- Job: holds up the outer part of a footrest plate on a ride-on robot.
- x is measured sideways from the plate's middle; heights from the plate's underside.
- Inner neighbour: the side of a 30 mm square arm at x = 109, its top at height 0.
- Outer neighbour: a steel edge band whose inner face is at x = 247; it reaches from height 0 to 25 mm below.
- The plate lies on top and is held by an M4 screw at x = 230. There is no access from inside or below once the plate is on.
- Load: a 120 kg person at the very edge, 1,200 N.
- Wet shoes, grit.
- 300 a year.

I treat the rib as a cantilever from the arm and count on no help from the edge band: 1,200 N x 138 mm = 166 N m. A 30 mm square tube with a 2 mm wall, in S355, takes this at 89 MPa, so a thicker wall isn't needed.

Sawn to 138 mm, it fills the space between arm and band and is welded to both. Its 30 mm height matches the arm, so the tops are level and the plate lies flat. The band closes most of its outer end.

One 6 mm hole in the top wall takes an M4 blind rivet nut, with a 7 mm countersink for a flush head. It lies 17 mm from the outer end, where a load at the edge bends the tube with only about 20 N m. The powder coat goes on after welding.

CAD program (CadQuery, mm):

```python
"""Step rib, drawn about its own middle: x = 0 here is 178 from the plate's middle, and z = 0 is 15 below the plate's underside. +x runs outward."""

import cadquery as cq

TUBE = 30
TUBE_WALL = 2
TUBE_R = 3
LADDER_X = 94
STEP_HALF = 250
RIM_T = 3
TREAD_SCREW_X = 230
NUT_HOLE = 6
NUT_SINK = 7
RIB_L = STEP_HALF - RIM_T - LADDER_X - TUBE / 2
NUT_X = TREAD_SCREW_X - STEP_HALF + RIM_T + RIB_L / 2

bore = (
    cq.Workplane("XY")
    .box(RIB_L, TUBE - 2 * TUBE_WALL, TUBE - 2 * TUBE_WALL)
    .edges("|X")
    .fillet(TUBE_R - TUBE_WALL)
)

result = (
    cq.Workplane("XY")
    .box(RIB_L, TUBE, TUBE)
    .edges("|X")
    .fillet(TUBE_R)
    .cut(bore)
    .faces(">Z")
    .workplane(origin=(NUT_X, 0, TUBE / 2))
    .cskHole(NUT_HOLE, NUT_SINK, 90, depth=TUBE / 2)
)
```
